At the front of a strip feeder, one part carries the free end of the feed screw, the guide of a cutter ram and the cutter's die. From the deck and the screw's axis: the screw lies 32 mm up and ends in a 22 x 7 mm bearing that must float endwise; the ram's press-in bush, 16 mm outside and 30 mm long, is upright and 26 mm to one side; the die sits 65 mm up, on M4 screws 23 and 31 mm to the other side and 6 mm behind the ram's axis. A strip guide bolts to the rear face, 57 mm up, with one M4 screw and two 5 mm dowels 17 mm apart. The part stands on a 7 mm base plate, over M5 deck threads 84 mm apart. In line with these, the plate has two 5 mm dowel holes, 8 mm to the ram's side of the screw and 30 mm to the die's. It takes 345 N through the die and, through a buffer on the rear face, about 2.2 J when the slide overruns. 36 a year.

Screw, ram, die and strip guide all have to agree, so one milled 6061 block, 24 x 100 x 58 mm, holds them.

- **Screw bearing:** the 22 mm bore is reamed H7 right through the block. The outer ring can slide as the screw warms, and four M4 threads in the front face take a puller.
- **Ram bush:** its bore is also reamed through, from the top. It leaves 7 mm of metal to the bearing's bore and 3 mm to the nearest screw's counterbore.
- **Hold-down:** counterbores 33 mm deep let M5 x 40 screws pass the base plate and enter the deck by 8 mm.
- **Location:** two dowels underneath set the block on the base plate. Two more in the rear face set the strip guide, so both come back to the same place after service.
- **Buffer:** the rear face stays flat round the screw, so that a polyurethane ring can be glued there.

CAD program (FreeCAD, mm):

```python
"""End block."""

import FreeCAD as App
import Part
from FreeCAD import Vector

X = Vector(1, 0, 0)
Z = Vector(0, 0, 1)
PITCH = {3: 0.5, 4: 0.7, 5: 0.8, 6: 1, 8: 1.25, 12: 1.75}
TAP_DRILL = {3: 2.5, 4: 3.3, 5: 4.2, 6: 5, 8: 6.8, 12: 10.2}
CLEARANCE = {3: 3.4, 4: 4.5, 5: 5.5, 6: 6.6, 8: 9}
COUNTERBORE = {3: 6.5, 4: 8.2, 5: 10, 6: 11, 8: 15}
WASHER = {4: (4.3, 9, 0.8), 5: (5.3, 10, 1), 6: (6.4, 12, 1.6), 8: (8.4, 16, 1.6)}  # ISO 7089
TIGHT = 0.02  # seats of the bush and the pins, N7
DOWEL = (5, 16)
SCREW_H = 32
SLIDE_BASE = 7
END_BEARING = (8, 22, 7)
CUT_X, END_BLOCK, END_BLOCK_SCREWS_APART, PULLER_HOLES = 800, (24, 100, 65), 84, (30, 36)
END_BLOCK_DOWELS_Y = (-8, 30)
RAM_Y = -26
RAM_BUSH = (16, 30)
DIE = 12
DIE_SCREWS_Y = (23, 31)
CHANNEL_SCREW_H = 57
CHANNEL_DOWELS_APART = 17


def span(size, middle=0):
    return middle - size / 2, middle + size / 2


def grid(x_apart, y_apart, z=0, middle=(0, 0)):
    """Two or four points about a middle."""
    return [(x, y, z) for x in sorted(set(span(x_apart, middle[0]))) for y in sorted(set(span(y_apart, middle[1])))]


def holes(shape, d, depth, points, way=Z):
    for p in points:
        shape = shape.cut(Part.makeCylinder(d / 2, depth, Vector(*p), way))
    return shape


def tapped(shape, m, depth, points, way=Z):
    """Blind threads, with the tap drill's run-out."""
    shape = holes(shape, m, depth, points, way)
    return holes(shape, TAP_DRILL[m], depth + 2.5 * PITCH[m], points, way)


def cleared(shape, m, depth, points, way=Z, sink=0, washer=False):
    """Clearance holes, counterbored sink deep for the head or its washer."""
    shape = holes(shape, CLEARANCE[m], depth, points, way)
    if sink:
        shape = holes(shape, WASHER[m][1] + 1 if washer else COUNTERBORE[m], sink, points, way)
    return shape


def pin_seats(shape, d, points, way=Z):
    """Blind seats for ISO 2338 pins, reamed, with the drill's run-out."""
    shape = holes(shape, d - TIGHT, 10, points, way)
    return holes(shape, d - 0.2, 12, points, way)


CHANNEL_SEAT_X = CUT_X + END_BLOCK[0] / 2
CHANNEL_DOWELS = grid(0, CHANNEL_DOWELS_APART, CHANNEL_SCREW_H, (CHANNEL_SEAT_X, 0))

thickness, width, height = END_BLOCK
end = Part.makeBox(thickness, width, height - SLIDE_BASE, Vector(-thickness / 2, -width / 2, SLIDE_BASE))
end = holes(end, END_BEARING[1], thickness, [(-thickness / 2, 0, SCREW_H)], X)  # H7: the outer ring floats
end = tapped(end, 4, 6, [(-thickness / 2, y, SCREW_H + h) for y, h, _ in grid(*PULLER_HOLES)], X)  # for a bearing puller
end = holes(end, RAM_BUSH[0] - TIGHT, height, [(0, RAM_Y, 0)])
end = cleared(end, 5, height, grid(0, END_BLOCK_SCREWS_APART, height), -Z, sink=33)
end = tapped(end, 4, 10, [(DIE / 2, y, height) for y in DIE_SCREWS_Y], -Z)
end = pin_seats(end, DOWEL[0], [(0, y, SLIDE_BASE) for y in END_BLOCK_DOWELS_Y])
end = pin_seats(end, DOWEL[0], [(x - CUT_X, y, h) for x, y, h in CHANNEL_DOWELS], -X)
end = tapped(end, 4, 11, [(thickness / 2, 0, CHANNEL_SCREW_H)], -X)

result = end
Part.show(result)
```
